The front cover of a toy robot's torso, 30,000 a year. It goes on last, after all plugs are in, and comes off first for repair, with no screw visible from the front.

Origin on the neck axis at the torso's underside; y back, z up; mm. It closes against side shells whose front faces lie at y −31, from |x| 24 to 40 and from z 0 to 51. From z 5 to 47 a window, through which the ties pass, opens each face from |x| 24 outward: to 28.5 at its top and bottom, and to 34.3 from z 15.5 to 23; the rim can bear only outside it. Beyond |x| 37.9 a cheek on each shell stands forward of that face, to y −35, from z 7 to 48. Two tongues of the top cover reach in to y −32.2, at |x| 18 to 24, up to z 49.5; that cover has no screws, and the chest must keep its front down. The waist's front edge is at y −27.8, just below z 0.

Behind it stands the main board, x ±27, z 7 to 44; its plugs and leads need room to y −39 above z 11. Two hexagonal ties, pulled from the robot's back, end at x ±30.3, y −34.8, z 19, each with a 2 mm thread-forming stud 6 mm long. The robot may fall on it: reckon with 125 N.

A deep tray does the job: a 1.5 mm shell in PC-ABS, which is tough in falls and moulds with a good surface. It runs from a rim at y −31 to a face at −47.5, so 1.5 to 7 mm stay free in front of the board's leads, least at the bottom. The sides lean inward toward the face, so the tray leaves a two-part mould easily.

The ties hold it. Each stud screws into a short boss with a cored hole 8.5 mm deep that stops short of the skin, so the front stays closed. A thin rib ties each boss to the side wall. Tightened from behind, the ties draw the rim onto the side shells, and a fall pushes on the rim beyond |x| 24 as well as on the bosses; between, the upper and lower edges have no shell behind them. The upper edge laps 1.2 mm over the top cover's tongues and keeps that cover down.

A lip along the bottom reaches back to y −27.9 and closes the gap above the waist. The edges round the face are rounded, and a shallow scoop lies under the chin.

CAD program (build123d, mm):

```python
"""Chest."""

import math
from functools import cache
from build123d import *

WALL = 1.5  # of the shells
DRAFT = 0.7  # degrees
PLAY = 0.1
PILOT = 1.6
SCREW_BOSS = 4.6
SHEET = BEND_R = 1.21
TORSO_HALF = 40
TORSO_FRONT = -31
SIDE_IN = 24
CHEST_Y = -47.5
CHEST_EDGE = 2.5
CHEST_RIM = [(28, 0, 3), (35.5, 13, 35), (37.5, 42, 16), (28, 51.5, 3)]  # x, z, radius
CHEST_FACE = [(24.5, 0.3, 3), (30.5, 13, 35), (32.3, 43, 12), (25, 50.5, 3)]
CHEST_SIDE = [(-34.5, -1, 0), (-46, 15, 45), (CHEST_Y - 0.2, 43.2, 8), (-30, 52.5, 0)]  # y, z, radius
WAIST_ROWS = [(-33.8, 25.8, -21.7, 18.5), (-21, 28, -24, 20), (-0.1, 31.5, -27.8, 26.8)]  # z, half width, front, back
FRAME_REAR = 16.4
CHEST_SCREW = (30.3, 19)
CHEST_STANDOFF_L, CHEST_STUD = 50, 6  # from the frame's rear flange to the chest
CHEST_BOSS = FRAME_REAR - SHEET - CHEST_STANDOFF_L


def point(a, b, level, axis):
    return Vector(*{"z": (a, b, level), "x": (level, a, b), "y": (a, level, b)}[axis])


def box(a0, a1, b0, b1, r=0):
    return [(a0, b0, r), (a1, b0, r), (a1, b1, r), (a0, b1, r)]


def both(half):
    """The corners of an outline that is symmetric in its first coordinate."""
    return [*half, *((-a, *rest) for a, *rest in reversed(half))]


def bends_of(corners):
    """For each corner: its place, its radius, the ways in and out, and the angle that the outline turns by."""
    spots = [Vector(*c[:2]) for c in corners]
    for k, (spot, corner) in enumerate(zip(spots, corners)):
        into, out = (spot - spots[k - 1]).normalized(), (spots[(k + 1) % len(spots)] - spot).normalized()
        yield spot, corner[2] if len(corner) > 2 else 0, into, out, math.atan2(into.cross(out).Z, into.dot(out))


def inset(corners, by):
    bends = list(bends_of(corners))
    hand = math.copysign(1, sum(b[4] for b in bends))
    moved = []
    for spot, r, into, out, turn in bends:
        spot += Vector(0, 0, hand).cross(into + out) * (by / (1 + into.dot(out)))
        moved.append((spot.X, spot.Y, r and max(r - by * math.copysign(1, turn * hand), 0.2)))
    return moved


def outline(corners, level=0, axis="z"):
    """A sketch through corners (a, b, radius), square to an axis."""
    arcs = []
    for spot, r, into, out, turn in bends_of(corners):
        run, sag = r * math.tan(abs(turn) / 2), r / math.cos(turn / 2) - r
        spots = [spot - into * run, spot + (out - into).normalized() * sag, spot + out * run] if r else [spot]
        arcs.append([point(p.X, p.Y, level, axis) for p in spots])
    edges = []
    for arc, following in zip(arcs, arcs[1:] + arcs[:1]):
        if len(arc) == 3:
            edges.append(Edge.make_three_point_arc(*arc))
        if (following[0] - arc[-1]).length > 1e-6:
            edges.append(Edge.make_line(arc[-1], following[0]))
    return Face(Wire(edges))


def skin(sketches, ruled=False):
    return Solid.make_loft([s.outer_wire() for s in sketches], ruled)


def prism(corners, start, end, draft=0, axis="z"):
    """An outline at start, drawn along an axis to end, where draft has made it smaller."""
    if not draft:
        return Solid.extrude(outline(corners, start, axis), point(0, 0, end - start, axis))
    return skin([outline(corners, start, axis), outline(inset(corners, abs(end - start) * math.tan(math.radians(draft))), end, axis)], ruled=True)


def post(d, start, end, draft=0, axis="z"):
    """The same for a circle; 45 degrees of draft make a lead-in."""
    plane, high = Plane(point(0, 0, start, axis), z_dir=point(0, 0, end - start, axis)), abs(end - start)
    return Solid.make_cone(d / 2, d / 2 - high * math.tan(math.radians(draft)), high, plane) if draft else Solid.make_cylinder(d / 2, high, plane)


class Prism(BasePartObject):
    def __init__(self, *sizes, mode=Mode.ADD, **more):
        super().__init__(prism(*sizes, **more), mode=mode)


class Post(BasePartObject):
    def __init__(self, *sizes, mode=Mode.ADD, **more):
        super().__init__(post(*sizes, **more), mode=mode)


CUT, KEEP = Mode.SUBTRACT, Mode.INTERSECT


def pilot_hole(start, end, axis="z"):
    """Cored for a 2 mm thread-forming screw."""
    return Post(PILOT + 0.06, start, end, 0.55, axis, mode=CUT)


def pair(x, z):
    return [(x, 0, z), (-x, 0, z)]


def chest_profile(wall):
    return inset([*CHEST_SIDE, (-20, 52.5), (-20, -1)], wall)


@cache
def chest_form(wall=0):
    """The chest with the scoop under the chin; with wall, the room inside it."""
    rear = TORSO_FRONT + bool(wall)
    with BuildPart() as form:
        loft([outline(inset(both(CHEST_RIM), wall * 1.05), rear, "y"), outline(inset(both(CHEST_FACE), wall * 1.05), CHEST_Y - 1, "y")], ruled=True)
        Prism(chest_profile(wall), -TORSO_HALF, TORSO_HALF, axis="x", mode=KEEP)
        brow = outline(chest_profile(wall), 0, "x").outer_wire()
        fillet(form.edges().filter_by(lambda e: all(brow.distance_to((0, p.Y, p.Z)) < 0.01 for p in (e @ 0.3, e @ 0.7)) and abs((e @ 0).Z - (e @ 1).Z) > 0.01), CHEST_EDGE - wall)
        loft([outline(inset(both([(half, z, 2), (half + 5, z + 10, 0)]), -wall), y, "y") for y, half, z in ((CHEST_Y, 10.5, 43.8), (TORSO_FRONT + 2, 13, 49.3))], ruled=True, mode=CUT)
    return form.part.solid()


def chest_fittings():  # two short bosses for the standoffs, cored to a wall's thickness from the skin and tied to the side
    x, z = CHEST_SCREW
    with BuildPart() as fittings:
        with Locations(*pair(x, z)):
            Post(SCREW_BOSS - 0.6, CHEST_BOSS, CHEST_Y, -DRAFT, "y")
        for s in (1, -1):
            Prism(box(s * x, s * TORSO_HALF, z - 0.4, z + 0.4), CHEST_BOSS - 0.5, CHEST_Y, -DRAFT, "y")
        add(chest_form(WALL / 2), mode=KEEP)
    return fittings.part


with BuildPart() as chest:
    add(chest_form())
    add(chest_form(WALL), mode=CUT)
    add(chest_fittings())
    with Locations(*pair(*CHEST_SCREW)):
        pilot_hole(CHEST_BOSS, CHEST_BOSS - CHEST_STUD - 2.5, "y")
    Prism(box(0.2 - SIDE_IN, SIDE_IN - 0.2, 0.2, WALL), TORSO_FRONT, WAIST_ROWS[-1][2] - PLAY, axis="y")  # lip to the waist

result = chest.part
```
